The tilting camera of a toy drone sits in a two-part pod, and this is the front part. It holds the camera and half of the tilt drive.

Measure from the tilt axis and the pod's middle, y to the right. The back part meets it on the upright plane through the axis, with an outline of 21.5 × 18 mm and 2.8 mm corners. Fixed cheeks stand 22.1 mm apart. A motor, 6 mm across, lies on the axis from y 9.55 to -6.75, and its 4 mm nose leaves on the right. On the left a fixed 3 mm pin enters as far as y -7.5.

The camera is 8.5 mm square and 3 mm thick, with a 5.4 mm barrel, and looks out at y 4.8, z 1. A separate plate, 18.7 × 15.2 × 1 mm with rings 0.25 mm high, covers the front and must be safe from scratches. Camera, motor and plate are glued to this part; the glue also keeps the round motor from turning in its bed.

The pod turns from level to straight down, 15 mm above the ground. Yearly need: 100,000.

Motor and camera decide the depth. Behind the camera's back there must be room for the motor's 3 mm radius, and 1.5 mm is left between them. With the plate in front, the shell comes to 10.3 mm from the axis. Turning down, its lower edge swings at about 13.4 mm, so it clears the ground by 1.6 mm.

It is a cup in ABS, moulded with 1.2 mm side walls and a 1 mm front, and all its openings lie along the draw. The split runs through the tilt axis, so motor, nose and pin each lie in half-round beds, and the motor drops in from behind.

The plate's recess is 1.8 mm deep. The plate and its rings take 1.25 mm, so the shell's rim stands 0.55 mm proud and meets a table first.

Left of the camera, at y -3.4, a rib cradles the motor and joins two bosses for 1.4 mm screws, above and below it.

CAD program (CadQuery, mm):

```python
"""Pod front."""

from math import radians, tan
import cadquery as cq

WALL = 1.2
DRAFT = 1.0
RIB_DRAFT = 0.6
PILOT = {1.4: 1.1, 1.7: 1.35, 2: 1.6}  # thread-forming screw: its pilot hole
BOSS = {1.4: 3.2, 1.7: 3.8}  # its boss
POD_W, POD_H, POD_NOSE, POD_ROUND = 21.5, 18, 10.3, 2.8
FACE_RIM = 1.3
FACE_SUNK = 0.8
FACE_T = 1
EYES = [(4.8, 1), (-4.8, 1)]
POD_SCREW = (-3.4, 6.2)
GEAR_D = 6
GEAR_L = 16.3
GEAR_NOSE = 4
PIN_D = 3
BARREL = (5.4, 0.9)


def outline(inset=0.0):
    """The pod's rounded outline, moved in by inset."""
    return cq.Sketch().rect(POD_W - 2 * inset, POD_H - 2 * inset).vertices().fillet(POD_ROUND - inset)


def drafted(end, inset=0.0):
    """An extrusion that has its size at x = 0 and narrows toward end."""
    lean = abs(end) * tan(radians(DRAFT))
    far = outline(inset + lean).moved(cq.Location(cq.Vector(0, 0, end)))
    return cq.Workplane("YZ").placeSketch(outline(inset), far).loft(ruled=True)


FACE_X = -POD_NOSE + FACE_T + FACE_SUNK  # floor of the face plate's recess
GEAR_END = POD_W / 2 - WALL  # the gear motor's shoulder

y, z = POD_SCREW
root = FACE_X + 0.5

shell = drafted(-POD_NOSE).faces("<X").edges().fillet(0.5)
recess = cq.Workplane("YZ", origin=(FACE_X, 0, 0)).placeSketch(outline(FACE_RIM)).extrude(-(POD_NOSE + 1 + FACE_X))
eye = (
    cq.Workplane("YZ", origin=(FACE_X - 1, 0, 0))
    .center(*EYES[0])
    .circle((BARREL[0] + 0.1) / 2)
    .extrude(3)
)
shell = shell.cut(drafted(FACE_X + 1, WALL)).cut(recess).cut(eye)

# cradle and bosses
lean = abs(root) * tan(radians(RIB_DRAFT))
cradle = (
    cq.Workplane("YZ", origin=(0, y, 0))
    .rect(1, 2 * z)
    .workplane(offset=root)
    .rect(1 + 2 * lean, 2 * z + 2 * lean)
    .loft(ruled=True)
)
bosses = (
    cq.Workplane("YZ", origin=(root, 0, 0))
    .pushPoints([(y, z + 0.05), (y, -z - 0.05)])
    .circle((BOSS[1.4] + 0.2) / 2 + lean)
    .extrude(-root, taper=RIB_DRAFT)
)
shell = (
    shell.union(cradle)
    .union(bosses)
    .copyWorkplane(cq.Workplane("YZ"))
    .pushPoints([(y, z), (y, -z)])
    .cskHole(PILOT[1.4], PILOT[1.4] + 2 * 0.25, 90, depth=-(FACE_X + 1.5))
)

# The gear motor's bed and its nose, and the hole for the left cheek's pin
bed = cq.Workplane("XZ", origin=(0, GEAR_END, 0)).circle((GEAR_D + 0.05) / 2).extrude(GEAR_L + 0.3)
nose = cq.Workplane("XZ").circle((GEAR_NOSE + 0.05) / 2).extrude(-POD_W)
pin = cq.Workplane("XZ").circle((PIN_D + 0.25) / 2).extrude(POD_W)

result = shell.cut(bed).cut(nose).cut(pin)
```
